On the side of a robot's forearm a toothed belt runs open and needs a lid.

- Outline of the forearm's rim: 96 mm high, round at the front with a 48 mm radius, straight to 243 mm behind the front pulley's axis, where its two corners are rounded to 15 mm.
- A foam gasket, 3 mm thick, lies on the rim. A spacer sleeve round each screw stops the lid when the foam is squeezed to 2 mm; the distances below start at its outer face as squeezed.
- Five M3 screws: one 44 mm in front of the front pulley's axis, and pairs 92 and 230 mm behind it, 44 mm above and below.
- Two pulleys, 28 mm across and 135 mm apart, stand out 11.7 mm with their screw heads.
- Nothing may stand out more than 16 mm. The forearm rolls, and its corners pass close to the shoulder.

Flame retardant to V-0, coloured through, removable for belt changes. 1,000 a year.

Between pulley screws at 11.7 mm and a limit of 16 mm there is little to share out. I make the lid 15 mm high with a 2.5 mm top, so 12.5 mm is free inside and the screw heads clear it by 0.8 mm.

A moulding in ABS V0 gives that dish in one piece, with its colour. Above a 2 mm upright rim, which presses evenly on the gasket, the sides lean in at 45°. This removes the corners that would swing widest as the forearm rolls, and it frees the lid from its mould.

The slope leaves no flat place for screws near the edge, so each one gets a notch, open to the outside, with a floor 3 mm thick. The heads sit low there, and short M3 screws do. Round each notch the wall continues inside, which keeps the lid closed against dust.

CAD program (CadQuery, mm):

```python
"""Belt cover. The front pulley's axis is at y = z = 0, with +y to the rear and +z up.
The gasket's outer face is at x = -75, and the lid stands out from it toward -x."""

import math
import cadquery as cq

DRAFT = 1.2
CLEAR = {3: 3.4, 4: 4.5, 5: 5.5, 6: 6.6, 8: 9, 10: 11}
HEAD = {3: 5.5, 4: 7, 5: 8.5, 6: 10, 8: 13, 10: 16}

COVER_WALL = 2.5
COVER_EAR = 3
COVER_LIP = 2
FORE_LEFT = -73
FORE_R = 48
FORE_BACK = 243
BELT_COVER_HIGH = 15
BELT_COVER_SLOPE = 45
GASKET = 2
SIDE_SCREWS = [(-44, 0), *[(y, z) for y in (92, 230) for z in (-44, 44)]]


def screw_notches(start, end, radius):
    """A slot from each screw out past the edge, narrowing from `start` toward `end`."""
    length = 30 + 2 * radius
    return (
        cq.Workplane("YZ", origin=(start, 0, 0))
        .pushPoints([(y, z + math.copysign(15, z)) for y, z in SIDE_SCREWS if z])
        .slot2D(length, 2 * radius, 90)
        .pushPoints([(y - 15, z) for y, z in SIDE_SCREWS if not z])
        .slot2D(length, 2 * radius)
        .extrude(end - start, taper=1.5)
    )


def cheek_outline(start, inset=0, back=FORE_BACK):
    """The lid's outline at an inset, on a plane at x = `start` that faces -x."""
    radius = FORE_R - inset
    corner = max(15 - inset, 5.5)
    back = back - inset
    return (
        cq.Workplane(cq.Plane(origin=(start, 0, 0), xDir=(0, 1, 0), normal=(-1, 0, 0)))
        .moveTo(0, -radius)
        .lineTo(back - corner, -radius)
        .tangentArcPoint((back, corner - radius), relative=False)
        .lineTo(back, radius - corner)
        .tangentArcPoint((back - corner, radius), relative=False)
        .lineTo(0, radius)
        .threePointArc((-radius, 0), (0, -radius))
        .close()
    )


rim = FORE_LEFT - GASKET
top = rim - BELT_COVER_HIGH
screw = 3
notch_radius = HEAD[screw] / 2 + 1.2

# The hollow inside, which leaves a wall around each notch
room = (
    cheek_outline(rim, COVER_WALL)
    .extrude(BELT_COVER_HIGH - COVER_WALL, taper=BELT_COVER_SLOPE)
    .cut(screw_notches(top, rim, notch_radius + 2))
)

# A moulded lid with sloping sides and a notch for each screw
lip = cheek_outline(rim).extrude(COVER_LIP, taper=DRAFT)
dish = cheek_outline(rim - COVER_LIP, 0.3).extrude(BELT_COVER_HIGH - COVER_LIP, taper=BELT_COVER_SLOPE)
cover = lip.union(dish).faces("<X").edges().fillet(3)
cover = cover.cut(screw_notches(top, rim - COVER_EAR, notch_radius))

screw_holes = (
    cq.Workplane("YZ", origin=(top, 0, 0))
    .pushPoints(SIDE_SCREWS)
    .circle(CLEAR[screw] / 2)
    .extrude(BELT_COVER_HIGH)
)

result = cover.cut(screw_holes).cut(room)
```
